- Carries a one-sided drive wheel from a steering plate; 300 a year, indoors.
- Datum: steering axis at the plate's underside; x along the axle, z up.
- Plate: eight M8 on a 146 mm circle from 0°; two 8 mm dowels on it at 67.5° and 247.5°.
- Axle at z = −143. Its 45 mm stub runs from a 60 mm shoulder at x = −55 to −94.5, with a 14 mm key on the +y side, 26 mm from the axis to its top.
- Brake flange, 108 mm across, bears at x = −98; 5 mm dowel 38 mm above the axle.
- Wheel: 250 × 80 mm, centred at x = 0; its 108 mm hub reaches x = −49.
- A 121.6 mm cable cup hangs in the middle to z = −15.2. Leads reach it under the plate: from +x in two bands, 8.7 to 42.8 mm each side of y = 0, down to z = −10; from −x one 6 mm cable at y = −28.
- Switch nuts reach in to 102 mm radius near +y, and the clip of the switches' cables to 97 mm at 45°, between +x and +y. Under the plate, a cable clamp 110 mm wide, centred on y = 0, begins at x = 94, and the brake cable's clip at x = −103.
- Loads: 7,850 N up at x = 0; 2,400 N along x at z = −268; 274 Nm braking; 220 Nm about the steering axis.

A flange and a deep leg in one piece suit a sand casting. Ductile iron takes the bending without a weld at the most loaded corner.

At x = −50 the moment is 7,850 × 0.05 + 2,400 × 0.255 = 1,000 Nm. The two arms beside the bore are 64 mm wide together, net of screw holes. Even if they take all of it, 26 mm depth keeps them at 140 MPa; 14 mm would mean 480. So the 14 mm flange gains 12 mm at the leg, and this haunch slopes away to x = 30, as the plate's screws take up the moment.

The leg narrows into a 34 mm radius round the axle. Two pockets, 24 mm deep, take out about 0.7 kg and leave ribs at the sides and middle.

The casting has 1.2° draft, 8 mm root radii and 2.5 mm stock on the leg's outer face. The 122 mm bore, stub seat and cable ducts are machined. The leg's milled edge gets a 1 mm chamfer, more than the cast skin strays.

The part in CadQuery (millimetres):

```python
"""Bracket."""

import math
import cadquery as cq

LEAD_IN = 0.3  # chamfer at the mouth of a reamed hole
EDGE_BREAK = 0.5
POINT = 140  # drill point
PITCH = {3: 0.5, 4: 0.7, 5: 0.8, 6: 1.0, 8: 1.25}


def polar(radius, angle):
    return radius * math.cos(math.radians(angle)), radius * math.sin(math.radians(angle))


def bolt_circle(diameter, count, start=0):
    return [polar(diameter / 2, start + 360 * k / count) for k in range(count)]


WHEEL_D = 250
AXLE_Z = WHEEL_D / 2
PLATE_Z = 268
BORE_D = 122
MOUNT_PCD, RING_PCD = 220, 146  # circle on which the brake cable's clip sits; circle of the bracket's screws and dowels
RING_SCREWS = bolt_circle(RING_PCD, 8)
RING_DOWELS, RING_DOWEL_SEAT = bolt_circle(RING_PCD, 2, 67.5), 9
CLIP_REACH = 9
BRAKE_CLIP = polar(MOUNT_PCD / 2, 190)
# Ducts: side, y, width, depth; side: +1 toward +x, -1 toward -x
BRAKE_DUCT = (-1, BRAKE_CLIP[1] - CLIP_REACH, 8, 8)
MOTOR_DUCTS = [(1, side * 26, 36, 10.5) for side in (-1, 1)]
DUCTS = [*MOTOR_DUCTS, BRAKE_DUCT]
FLANGE_D, FLANGE_T = 180, 14
LEG_OUT, LEG_IN, LEG_SEAT = -98, -50, -55
LEG_TOP_HALF, LEG_KNEE_HALF, LEG_KNEE_R, LEG_NOSE_R = 62, 58, 58, 34
AXLE_DROP = PLATE_Z - AXLE_Z
DRAFT, CAST_FILLET, FACE_STOCK = 1.2, 8, 2.5
FLANGE_TAB_HALF = LEG_TOP_HALF + CAST_FILLET + 1
LEG_BREAK = 1  # chamfer round the leg's milled face: more than the cast skin strays
HAUNCH_H, HAUNCH_FROM, HAUNCH_TO = 12, -42, 30  # the flange is so much deeper at the leg, and runs out on each side of the bore
HAUNCH_Z = -FLANGE_T - HAUNCH_H
BRACKET_BORE_DEPTH, SEAT_FACE_D = FLANGE_T + HAUNCH_H + CAST_FILLET, 64
STUB_D = 45
STUB_KEY = 14
STUB_KEYWAY = 26.3
POCKET_W, POCKET_H, POCKET_DEPTH, POCKET_R = 40, 52, 24, 9
POCKETS = [(side * 27, -54) for side in (-1, 1)]
BRAKE_DOWEL_R = 38  # above the axle


def hole_cutter(kind, d, depth):
    """One hole of a pattern, from z = 0 downward; a thread is plain, at its major diameter."""
    if kind == "tapped":
        wall = [(d, 0), (d, -depth)]
        core, core_depth = round(d - PITCH[d] + 0.01, 1), depth + 3 * PITCH[d]
    else:
        wall = [(d + 2 * LEAD_IN, 0), (d, -LEAD_IN), (d, -depth)]
        core, core_depth = round(d - 0.2, 1), depth + 1
    floor = -core_depth - core / 2 / math.tan(math.radians(POINT / 2))
    section = [(0, 0), *wall, (core, -depth), (core, -core_depth), (0, floor)]
    return (
        cq.Workplane("XZ")
        .polyline([(diameter / 2, z) for diameter, z in section])
        .close()
        .revolve(360, (0, 0, 0), (0, 1, 0))
    )


def leg_blank(x):
    """Upright sides that run at 45 degrees into the nose round the axle."""
    apex = -AXLE_DROP - LEG_NOSE_R * math.sqrt(2)
    return (
        cq.Workplane("YZ", origin=(x, 0, 0))
        .polyline([
            (-LEG_TOP_HALF, -FLANGE_T),
            (-LEG_KNEE_HALF, apex + LEG_KNEE_HALF),
            (0, apex),
            (LEG_KNEE_HALF, apex + LEG_KNEE_HALF),
            (LEG_TOP_HALF, -FLANGE_T),
        ])
        .close()
        .extrude(LEG_IN - x)
        .edges("|X").edges("<Z").fillet(LEG_NOSE_R)
        .edges("|X").edges(">>Z[-2]").fillet(LEG_KNEE_R)
    )


def flange_outline(left, z, inset=0):
    """The round flange with its tab toward the leg."""
    radius, half = FLANGE_D / 2 - inset, FLANGE_TAB_HALF - inset
    corner = -math.sqrt(radius**2 - half**2)
    return (
        cq.Workplane("XY", origin=(0, 0, z))
        .moveTo(left + inset, -half)
        .lineTo(corner, -half)
        .threePointArc((radius, 0), (corner, half))
        .lineTo(left + inset, half)
        .close()
    )


def bracket_casting(top=0):
    """Flange, haunches and leg, parted at the flange's underside, with machining stock on the leg's outer face and, as top, on the flange."""
    slope, depth = math.tan(math.radians(DRAFT)), AXLE_DROP + LEG_NOSE_R - FLANGE_T + 1
    out = LEG_OUT - FACE_STOCK - depth * slope
    leg_draft = (
        cq.Workplane("XZ")
        .polyline([
            (LEG_IN, -FLANGE_T),
            (out, -FLANGE_T),
            (LEG_OUT - FACE_STOCK, -FLANGE_T - depth),
            (LEG_IN - depth * slope, -FLANGE_T - depth),
        ])
        .close()
        .extrude(FLANGE_D, both=True)
    )
    leg = leg_blank(out).intersect(leg_draft)

    haunch = cq.Solid.makeLoft(
        [flange_outline(out, -FLANGE_T).val(), flange_outline(out, HAUNCH_Z, HAUNCH_H * slope).val()], True
    )
    run_out = (
        cq.Workplane("XZ")
        .polyline([(HAUNCH_FROM, HAUNCH_Z), (FLANGE_D, HAUNCH_Z), (FLANGE_D, -FLANGE_T), (HAUNCH_TO, -FLANGE_T)])
        .close()
        .extrude(FLANGE_D, both=True)
    )
    flange = flange_outline(out, -FLANGE_T).extrude(FLANGE_T + top, taper=DRAFT)
    return (
        cq.Workplane(obj=haunch)
        .cut(run_out)
        .union(leg)
        .edges("%LINE")
        .filter(
            lambda e: abs(e.Center().z - HAUNCH_Z) < 0.1
            and abs(e.Center().y) < LEG_TOP_HALF + 0.5
            and out + 1 < e.Center().x < LEG_IN
        )
        .fillet(CAST_FILLET)
        .union(flange)
    )


def faced_bracket():
    """The casting with its leg faced and pocketed, and the edges of that face broken."""
    facing = cq.Workplane("XY", origin=(LEG_OUT - FLANGE_T / 2, 0, 0)).box(FLANGE_T, FLANGE_D, 2 * PLATE_Z)
    pockets = (
        cq.Workplane("YZ", origin=(LEG_OUT, 0, 0))
        .pushPoints(POCKETS)
        .rect(POCKET_W, POCKET_H)
        .extrude(POCKET_DEPTH)
        .edges("|X")
        .fillet(POCKET_R)
    )
    body = bracket_casting().cut(facing).cut(pockets)
    mouths = [e for wire in body.faces("<X").val().innerWires() for e in wire.Edges()]
    body = body.newObject(mouths).chamfer(EDGE_BREAK)
    rim = body.faces("<X").val().outerWire().Edges()
    return body.newObject(rim).chamfer(LEG_BREAK)


bore = cq.Workplane("XY").circle(BORE_D / 2).extrude(-BRACKET_BORE_DEPTH)
seat = [(0, LEG_OUT), (STUB_D + 1, LEG_OUT), (STUB_D, LEG_OUT + 0.5), (STUB_D, LEG_SEAT - 0.8), (STUB_D + 1.6, LEG_SEAT),
        (SEAT_FACE_D, LEG_SEAT), (SEAT_FACE_D, LEG_IN), (0, LEG_IN)]
stub_seat = (
    cq.Workplane("XZ", origin=(0, 0, -AXLE_DROP))
    .polyline([(x, d / 2) for d, x in seat])
    .close()
    .revolve(360, (0, 0, 0), (1, 0, 0))
)
keyway = cq.Workplane("XY", origin=(LEG_OUT, 0, -AXLE_DROP)).box(
    LEG_IN - LEG_OUT, STUB_KEYWAY, STUB_KEY, centered=(False, False, True)
)
bracket = faced_bracket().cut(bore).cut(stub_seat).cut(keyway)

for side, y, width, depth in DUCTS:
    bracket = bracket.cut(
        cq.Workplane("XY", origin=(side * BORE_D / 2, y, -depth / 2)).box(BORE_D, width, depth)
    )

screw_hole = hole_cutter("tapped", 8, 17)
for x, y in RING_SCREWS:
    bracket = bracket.cut(screw_hole.translate((x, y, 0)))

dowel_hole = hole_cutter("reamed", 8, RING_DOWEL_SEAT)
for x, y in RING_DOWELS:
    bracket = bracket.cut(dowel_hole.translate((x, y, 0)))

brake_dowel_hole = (
    hole_cutter("reamed", 5, 7)
    .rotate((0, 0, 0), (0, 1, 0), -90)
    .translate((LEG_OUT, 0, BRAKE_DOWEL_R - AXLE_DROP))
)
result = bracket.cut(brake_dowel_hole)
```
